- Closes the open tub of a pool robot into a suction room, and carries what hangs in it. Inside stands up to 9 kPa below outside.
- Datum: centreline x, wheelbase middle y (forward), floor z.
- Tub, PP: rim at z = 162, 282 mm wide, y = -181 to 120; inner faces at x = ±138.6, y = -178.6 and 117.9. Its sides are slotted at y = -132 for a shaft, its front at x = 113 for a 9 mm cable. The shaft's slots run down to z = 95, and the side frames cover them from outside up to z = 130. A key on the cable's collar fills the cable's slot up to z = 110.3.
- Screws: 4.2 mm from below at (±148.5, ±90), 3.5 mm from above at (±145, -10).
- Basket: collar 200 x 139 mm about y = 40.5, hung by a flange in a plane at z = 237 over y = 0 that falls 2.5° forward.
- Impeller: 64 mm, at (0, -77), z = 192 to 209. Above it a vaned ring with a 78 mm flange on z = 243, screws at x = ±43.5. Below it, four fins of the pump's housing reach up to z = 189, 32.9 mm from the axis, and centre the duct's foot.
- Two foam floats 54 x 66 x 76 mm, tops at z = 230, at (±78, -76).
- Trapped air must escape.
- 20,000 a year.

Suction is the main load: 9 kPa over 282 x 301 mm is about 760 N. It presses the deck down onto the rim, but it also bows the tub's walls inward and would open the seam. Lips 5 mm deep therefore hang just inside the rim on all four sides. Longer tongues close the slots for shaft and cable, down to the side frames and the collar's key.

I mould it in PP, like the tub, so both shrink alike. It parts at the 3 mm flange, with a raised hood above, 2.5 mm on top and up to 3.4 mm in its sloping walls. The duct belongs to the same piece: 66 mm bore, 1 mm round the impeller, from z = 184 up to a level seat for the vaned ring.

Each float is gripped in a socket under the hood. The two recesses over them keep a 2.5 mm floor, since an opening there would let the suction pull the float down. The basket's opening has a 30 degree lead-in, and two 3.5 mm holes let the air out of the room. A slot 4 mm wide in each socket's rear wall, over its full height, leads the air over the float to these holes. A closed socket would shut in about 18 cm³ between float and hood, 0.35 N of lift for the two.

The part in CadQuery (millimetres):

```python
"""Deck. Closes the chassis into a suction room, and carries the basket, the pump's duct and the floats."""

import cadquery as cq
from math import cos, radians, sin, tan

UP = (0, 0, 1)
DOWN = (0, 0, -1)
SIDES = (-1, 1)
DRAFT = 0.6  # degrees, the least on moulded faces
SKIN = 2.5  # wall of the hood
WALL = 3  # wall of the loaded mouldings
PLAY = 0.3  # between mouldings that slip together or run in water
SMALL, MEDIUM, LARGE = (2.9, 2.3, 6.5, 3.3), (3.5, 2.8, 7.5, 4), (4.2, 3.3, 8.6, 4.6)
AXLE_Y = 146
WET_MODULE = 2
RING_TEETH = 48
PINION_TEETH = 14
PINION_ORBIT = WET_MODULE * (RING_TEETH - PINION_TEETH) / 2
DRIVE_ANGLE = 66
DRIVE_Y = -AXLE_Y + PINION_ORBIT * cos(radians(DRIVE_ANGLE))
HALF = 141  # the chassis' half width
RIM_Z = 162
TUB_REAR = -181
TUB_FRONT = 121
CHEEK_Z = 128
LEAD_ANGLE = 30
EAR_X = 148.5
EAR_OUT = 154
EARS_Y = (-90, 90)
DECK_SCREW_Y = -10
SHAFT_SLOT = 10  # lets the cross shaft drop in
TOP_Z = 253
TOP_TILT = 2.5
TOP = cq.Plane((0, 0, TOP_Z), (1, 0, 0), (0, sin(radians(TOP_TILT)), cos(radians(TOP_TILT))))
VENT_D = 3.5
PUMP_Y = -77
DECK_TOP, DECK_FOOT_W, DECK_FOOT_REAR, DECK_TOP_W, DECK_TOP_REAR = -16, 252, -166, 222, -117
DECK_FOOT_FRONT, DECK_TOP_FRONT = 117.5, 116.5  # the front wall stands over the front lip, inside the chassis' rim
LIP_L, LIP_T, LIP_H, LIP_DRAFT = 200, 2.4, 5, 3  # the deck's lips hold the chassis' walls against the suction
WINDOW_X, WINDOW_Y, WINDOW_W, WINDOW_L = 78, -76, 38, 24
WINDOW_FLOOR = SKIN  # shuts each window, so that the suction doesn't act on the float under it
FLOAT_W = 54
FLOAT_L = 66
FLOAT_TOP = 230
FLOAT_SLOT = 4  # in the rear wall of each float's socket
DECK_VENTS = [(s * 38, -109) for s in SIDES]
DUCT_D, DUCT_FOOT, GUIDE_Z = 66, 184, 243
GUIDE_EAR = 43.5
BASKET_Y = 40.5
BASKET_W = 200
BASKET_L = 139
BASKET_STEP = 220
CABLE_D = 9
COLLAR_KEY = 6
ENTRY_X, ENTRY_Z = 113, 104.3  # where it enters the chassis


def slope(height, angle=DRAFT):
    return height * tan(radians(angle))


def peg(at, d, length, draft=DRAFT):
    """A round pin or hole that narrows on its way down; with a negative draft it widens."""
    return cq.Workplane(obj=cq.Solid.makeCone(d / 2, d / 2 - slope(length, draft), length, cq.Vector(*at), cq.Vector(*DOWN)))


def level(z, x=0, y=0, way=UP):
    return cq.Plane((x, y, z), (1, 0, 0), way)


def under_top(z, y=0):
    """A plane parallel to the tilted top, placed in the top's own coordinates."""
    return cq.Plane(TOP.toWorldCoords((0, y, z)), TOP.xDir, TOP.zDir)


def rounded(width, length, radius):
    sketch = cq.Sketch().rect(width, length)
    return sketch.vertices().fillet(radius) if radius else sketch


def block(plane, width, length, radius, height, draft=DRAFT):
    """A drafted block with round corners that stands on the plane."""
    less = slope(height, draft)
    foot = rounded(width, length, radius)
    head = rounded(width - 2 * less, length - 2 * less, max(radius - less, 0.3) if radius else 0)
    return cq.Workplane(plane).placeSketch(foot, head.moved(cq.Location((0, 0, height)))).loft(ruled=True)


SHELL_SEATS = [(s * EAR_X, y) for s in SIDES for y in EARS_Y]


def deck_body(inset=0):
    sections = []
    for plane, w, rear, front in (
        (level(RIM_Z - inset), DECK_FOOT_W, DECK_FOOT_REAR, DECK_FOOT_FRONT),
        (under_top(DECK_TOP - inset), DECK_TOP_W, DECK_TOP_REAR, DECK_TOP_FRONT),
    ):
        section = rounded(w - 2 * inset, front - rear - 2 * inset, 10 - inset)
        sections.append(section.moved(plane.location * cq.Location((0, (rear + front) / 2, 0))))
    return cq.Workplane("XY").placeSketch(*sections).loft(ruled=True)


GUIDE_SEATS = [(s * GUIDE_EAR, PUMP_Y, GUIDE_Z) for s in SIDES]

rear, front = TUB_REAR, TUB_FRONT - 0.5

hanging = peg((0, PUMP_Y, GUIDE_Z), DUCT_D + 2 * WALL + 0.6, GUIDE_Z - DUCT_FOOT)
for seat in GUIDE_SEATS:
    hanging = hanging.union(peg(seat, SMALL[2], 11))
for s in SIDES:
    at = level(GUIDE_Z, s * WINDOW_X, WINDOW_Y, DOWN)
    socket = (
        block(at, FLOAT_W + 4, FLOAT_L + 4, 8, GUIDE_Z - FLOAT_TOP + 16)
        .cut(block(at, FLOAT_W - 1, FLOAT_L - 1, 6, GUIDE_Z - FLOAT_TOP + 17, -DRAFT))  # grips a float
        .cut(block(level(GUIDE_Z, s * WINDOW_X, WINDOW_Y - FLOAT_L / 2, DOWN), FLOAT_SLOT, 8, 0, GUIDE_Z - FLOAT_TOP + 17, -DRAFT))  # leads the air over the float to the vents
        .union(block(at, WINDOW_W + 4, WINDOW_L + 4, 6, GUIDE_Z - FLOAT_TOP))
    )
    hanging = hanging.union(socket)
hanging = hanging.intersect(cq.Workplane(under_top(DECK_TOP - 1)).rect(500, 500).extrude(-100))

# level seat of the flow guide
standing = peg((0, PUMP_Y, GUIDE_Z), DUCT_D + 2 * WALL + 0.6, 8, -2)
for seat in GUIDE_SEATS:
    standing = standing.union(peg(seat, SMALL[2], 8, -DRAFT))
standing = standing.intersect(cq.Workplane(under_top(DECK_TOP - 1.5)).rect(500, 500).extrude(100))

deck = (
    cq.Workplane(level(RIM_Z))
    .pushPoints([(0, (rear + front) / 2)])
    .placeSketch(rounded(2 * HALF, front - rear, 3))
    .extrude(WALL)
    .pushPoints([(0, y) for y in EARS_Y])
    .placeSketch(rounded(2 * EAR_OUT, 17, 4))
    .extrude(WALL)
    .pushPoints([(0, DECK_SCREW_Y)])
    .placeSketch(rounded(2 * HALF + 17, 12, 4))
    .extrude(WALL)
    .pushPoints(SHELL_SEATS)
    .circle(LARGE[3] / 2)
    .cutThruAll()
    .pushPoints([(s * (HALF + 4), DECK_SCREW_Y) for s in SIDES])
    .circle(MEDIUM[3] / 2)
    .cutThruAll()
)
deck = deck.union(deck_body()).cut(deck_body(SKIN)).union(hanging).union(standing)

for s in SIDES:  # lips that locate it, and tongues that close the shaft's slots
    deck = deck.union(block(level(RIM_Z, s * (HALF - 4), 0, DOWN), LIP_T, LIP_L, 0, LIP_H, LIP_DRAFT))
    deck = deck.union(block(level(RIM_Z, s * (HALF - 1.3), DRIVE_Y, DOWN), 2.2, SHAFT_SLOT + 0.8, 0, RIM_Z - CHEEK_Z))
deck = deck.union(block(level(RIM_Z, 0, rear + 4, DOWN), 240, LIP_T, 0, LIP_H, LIP_DRAFT))
deck = deck.union(block(level(RIM_Z, 0, DECK_FOOT_FRONT - LIP_T / 2, DOWN), LIP_L, LIP_T, 0, LIP_H, LIP_DRAFT))
deck = deck.union(block(level(RIM_Z, ENTRY_X, front - 1.3, DOWN), CABLE_D + 1.2, 2.4, 0, RIM_Z - ENTRY_Z - COLLAR_KEY - PLAY))  # closes the cable's slot

for seat in GUIDE_SEATS:
    deck = deck.cut(peg(seat, SMALL[1], 9))
for x, y in DECK_VENTS:
    deck = deck.cut(peg((x, y, GUIDE_Z), VENT_D, 6))  # let the air out
duct = (
    cq.Workplane("XZ", origin=(0, PUMP_Y, 0))
    .polyline([(0, GUIDE_Z), (DUCT_D / 2 + 0.7, GUIDE_Z), (DUCT_D / 2, DUCT_FOOT + 2), (DUCT_D / 2 + 1.2, DUCT_FOOT), (0, DUCT_FOOT)])
    .close()
    .revolve(360, (0, 0, 0), (0, 1, 0))
)
deck = deck.cut(duct)
for s in SIDES:
    deck = deck.cut(block(level(GUIDE_Z + 2, s * WINDOW_X, WINDOW_Y, DOWN), WINDOW_W, WINDOW_L, 4, GUIDE_Z + 2 - FLOAT_TOP - WINDOW_FLOOR))
deck = deck.cut(block(level(BASKET_STEP + 2, y=BASKET_Y), BASKET_W + 1, BASKET_L + 1, 6.5, 25, -DRAFT))
deck = deck.cut(block(under_top(DECK_TOP - 2, BASKET_Y + 0.7), BASKET_W + 1, BASKET_L + 1, 6.5, 3, -LEAD_ANGLE))  # lead-in for the basket

result = deck
```
